A servo turns a phone gimbal through this shaft. Lengths run forward from the servo horn's face.
- Horn: 20.5 diameter, pilot 8 x 2, four M2 threads on 16, 2 deep. Stall torque 4.1 N m.
- Bearing 25 x 37 x 7, from 11.5 to 18.5. It carries the gimbal, 0.9 kg. The shaft goes in from the front.
- Gimbal cage: flat face at 24, with a centring recess of 24.2, 1.8 deep, and four M3 screws from the front on 26 x 18.
- A fixed 4 mm pin at 23 mm radius, from 19 to 23, must end the turn at -245 and 95 degrees. It stands straight above the axis. At 0 degrees the cage screws' 26 lies level and the cable enters from above; the turn counts clockwise seen from the front.
- A housing leaves 25.5 mm radius round the front end.
- The next servo's cable comes from outside, behind the bearing, and leaves forward through the cage's middle. Its plug is 10.5 x 4.5.
- The horn's screws must be reachable from the front.
- 20 a year.

Cable and screwdriver both need the middle, so the shaft is a cup: a 21 mm bore down to a 3.5 mm floor on the horn. The M2 heads on a 16 mm circle reach 19.8 across and pass.

It is turned from 6061-T6 bar, with journal and horn pilot in one chucking, so the bearing runs true to the servo. A 28 mm shoulder at 18.5 meets the bearing's inner ring. At the front a 40 mm flange, 4 thick, has the M3 threads, and a 23.8 mm spigot centres the cage.

The cable enters by a 13 x 6 slot that lies between 4 and 10, just fitting between floor and bearing. Its ends are round, so at the plug's 4.5 thickness it is 11.0 long, and the 10.5 plug passes. An 11 x 6 slot would be only 9.0 long there, 1.5 too short. A split grommet for 13 x 6 lines it. The plug goes through before the M2 screws, whose heads reach up to 5.5 and would stand in its way.

For a range of 340 degrees, lug and pin together may fill 20 degrees at 23 mm radius: 8 mm, so the lug is 4 wide. It reaches 24.5 mm radius. At stall the pin pushes with 4.1 / 0.023 = 178 N. Over 3 mm to the flange that is about 50 MPa in a 4 x 4 section.

CAD program (build123d, mm):

```python
"""Roll shaft. From the servo's horn forward; hollow for the tilt servo's cable. z = 0 is the horn's face, and x points down at 0 degrees"""

from math import radians, sin
from build123d import *

HORN_PILOT = 8
HORN_PCD = 16
ROLL_BEARING = (25, 37, 7)
ROLL_BEARING_Y = 121.5
ROLL_HORN_Y, ROLL_BORE, ROLL_FLOOR, ROLL_FLANGE, ROLL_SHOULDER, ROLL_SPIGOT = 140, 21, 3.5, (40, 4), 28, (23.8, 1.5)
ROLL_RANGE = (-245, 95)  # between the two sides of one stop pin: less than a turn, so the servo's encoder reads each pose once
STOP_PIN = (4, 12)
STOP_PIN_R = 23
LUG_R = 24.5
LUG_ROOT = 2.8
ROLL_CABLE_SLOT, ROLL_CABLE_Y = (13, 6), 133  # passes the tilt servo's plug, 10.5 x 4.5, between its round ends
FLANGE_Y = 116
FLANGE_SCREWS = (26, 18)
CLEAR = {2: 2.2, 2.5: 2.9, 3: 3.4, 4: 4.5, 5: 5.5, 6: 6.6, 10: 11}
MIN = Align.MIN
MID = Align.CENTER
DOWN = (0, 0, -1)
BACK = (0, 1, 0)
LEFT = (-1, 0, 0)
SIDES = (1, -1)


def ring_of(pcd, z, start=0):
    return [Rot(0, 0, start + 90 * k) * Pos(pcd / 2, 0, z) for k in range(4)]


CAGE_SCREWS = [(s * FLANGE_SCREWS[0] / 2, e * FLANGE_SCREWS[1] / 2) for s in SIDES for e in SIDES]


def turned(*points):
    """Half of a section through the z axis, from (radius, z) points."""
    with BuildSketch(Plane.XZ) as section:
        with BuildLine():
            Polyline(*points, close=True)
        make_face()
    return section.sketch


def is_corner(sketch, vertex):
    """Whether the two edges of a sketch that meet here do so at an angle."""
    a, b = (e.tangent_at(end) for e in sketch.edges() for end in (0, 1) if (e @ end - Vector(vertex)).length < 1e-4)
    return abs(a.dot(b)) < 0.99


ROLL_L, ROLL_JOURNAL = ROLL_HORN_Y - FLANGE_Y, ROLL_BEARING[0] + 0.01
ROLL_STEP, ROLL_PILOT = ROLL_HORN_Y - ROLL_BEARING_Y, HORN_PILOT + 0.06
LUG_W = round(2 * STOP_PIN_R * sin(radians(180 - (ROLL_RANGE[1] - ROLL_RANGE[0]) / 2)) - STOP_PIN[0], 1)


def roll_flange():
    """With the lug, which hangs opposite the stop pin in the middle of the range."""
    with BuildSketch() as outline:
        Circle(ROLL_FLANGE[0] / 2)
        Rectangle(LUG_R, LUG_W, rotation=sum(ROLL_RANGE) / 2, align=(MIN, MID))
        fillet([v for v in outline.vertices() if is_corner(outline.sketch, v) and Vector(v).length < LUG_R - 1], LUG_ROOT)
        fillet([v for v in outline.vertices() if is_corner(outline.sketch, v)], 0.5)
    return outline.sketch


seat, thick, (spigot, high) = ROLL_JOURNAL / 2, ROLL_FLANGE[1], ROLL_SPIGOT
with BuildPart() as part:
    revolve(turned((0, 0), (seat - 0.5, 0), (seat, 0.5), (seat, ROLL_STEP), (ROLL_SHOULDER / 2, ROLL_STEP), (ROLL_SHOULDER / 2, ROLL_L),
                   (spigot / 2, ROLL_L), (spigot / 2, ROLL_L + high - 0.3), (spigot / 2 - 0.3, ROLL_L + high), (0, ROLL_L + high)), Axis.Z)
    extrude(Pos(0, 0, ROLL_L) * roll_flange(), thick, dir=DOWN)
    with Locations((0, 0, ROLL_L + high)):
        CounterBoreHole(ROLL_PILOT / 2, ROLL_BORE / 2, ROLL_L + high - ROLL_FLOOR)
    with Locations(ring_of(HORN_PCD, 0, 45)):
        Hole(CLEAR[2] / 2, ROLL_FLOOR)
    with Locations([(z, x, ROLL_L) for x, z in CAGE_SCREWS]):
        Hole(3 / 2, thick)
    with BuildSketch(Plane((0, 0, ROLL_HORN_Y - ROLL_CABLE_Y), BACK, LEFT)):
        SlotOverall(*ROLL_CABLE_SLOT)
    extrude(amount=ROLL_BORE, mode=Mode.SUBTRACT)

result = part.part
```
